The lower end of a press cylinder needs a part that guides the rod and ends the ram's stroke.

All depths are from the cylinder's mouth. The mouth is threaded M52x1.5 for 17 mm, and from 24 mm on there is a honed 45 mm bore. A chromed 40 mm rod slides through. Its piston, 45 mm across, must stop with its face 28 mm in, and can arrive with 103 kN behind it. The room below the piston holds air, not oil, and must breathe as the ram moves.

After assembly, a nut with an M64x2 thread, 62 mm at its crests, is passed over the guide from below. Side loads from crooked work must not rub steel on the chrome, and workshop dirt must stay out.

Stopping the piston is the hard duty. The guide's nose reaches 28 mm in and takes the piston on its end face: 103 kN on about 275 mm² is 375 MPa. Hence 42CrMo4, which yields at 650 MPa, turned from hollow bar.

Threads do not centre well, so the 44.94 mm nose does it in the honed bore. Nose, thread, bore and grooves are turned in one chucking to keep them true to each other.

The bore is 40.2 mm and clears the rod. A split bearing band runs in a 43 mm groove, 9.7 mm wide. Below it, a 46 mm groove holds an oiled felt ring, which keeps dirt out and lets air pass.

The flange seats on the cylinder's mouth. It is 61 mm across, so the 62 mm nut slips over it, and has two slots for a spanner.

The model, in FreeCAD:

```python
"""Rod guide."""

import FreeCAD as App
import Part
from FreeCAD import Vector

M52_FINE = (52, 1.5)
SLOT_W = 10
SLOT_DEPTH = 4
SLOT_R = 3.2
GUIDE_D, GUIDE_FLANGE, GUIDE_SLOTS = 61, 6, 2
ROD_D = 40
BORE = 45
PLAY = 0.06
SCREW_IN = 17
RELIEF = 4
GUIDE_L = 28
BAND_T = 1.5
GUIDE_BAND_W = 9.7
BAND_PLAY = 0.2
WIPER_D, WIPER_W, WIPER_AT = 46, 3, -4.5
GUIDE_BAND_ROOT = ROD_D + 2 * BAND_T


def relief(thread):
    """Diameter of the groove in which an outside thread ends."""
    return thread[0] - 1.6 * thread[1]


def turned(*points):
    """A solid of revolution about z from (diameter, z) points."""
    outline = [(0, points[0][1]), *[(d / 2, z) for d, z in points], (0, points[-1][1])]
    outline.append(outline[0])
    profile = Part.Face(Part.makePolygon([Vector(x, 0, z) for x, z in outline]))
    return profile.revolve(Vector(0, 0, 0), Vector(0, 0, 1), 360)


def ring(outside, inside, height, z=0):
    base = Vector(0, 0, z)
    return Part.makeCylinder(outside / 2, height, base).cut(Part.makeCylinder(inside / 2, height, base))


def spanner_slots(d, height, count):
    slot = Part.makeBox(2 * SLOT_DEPTH, SLOT_W, 2 * height, Vector(d / 2 - SLOT_DEPTH, -SLOT_W / 2, -height))
    upright = [e for e in slot.Edges if abs(e.CenterOfMass.z) < 1e-6]
    slot = slot.makeFillet(SLOT_R, upright)
    return [slot.rotated(Vector(0, 0, 0), Vector(0, 0, 1), i * 360 / count) for i in range(count)]


thread, nose = M52_FINE[0], BORE - PLAY
# its nose centres it in the honed bore and stops the piston
guide = turned((GUIDE_D - 2, -GUIDE_FLANGE), (GUIDE_D, 1 - GUIDE_FLANGE), (GUIDE_D, 0), (thread, 0), (thread, SCREW_IN - 1), (thread - 2, SCREW_IN),
               (nose, SCREW_IN), (nose, GUIDE_L - 0.5), (nose - 0.6, GUIDE_L))
guide = guide.cut(ring(thread, relief(M52_FINE), RELIEF))
guide = guide.cut(Part.makeCylinder((ROD_D + BAND_PLAY) / 2, GUIDE_FLANGE + GUIDE_L + 2, Vector(0, 0, -GUIDE_FLANGE - 1)))
guide = guide.cut([ring(GUIDE_BAND_ROOT, ROD_D, GUIDE_BAND_W), ring(WIPER_D, ROD_D, WIPER_W, WIPER_AT)])
guide = guide.cut(spanner_slots(GUIDE_D, GUIDE_FLANGE, GUIDE_SLOTS))

result = guide
Part.show(result)
```
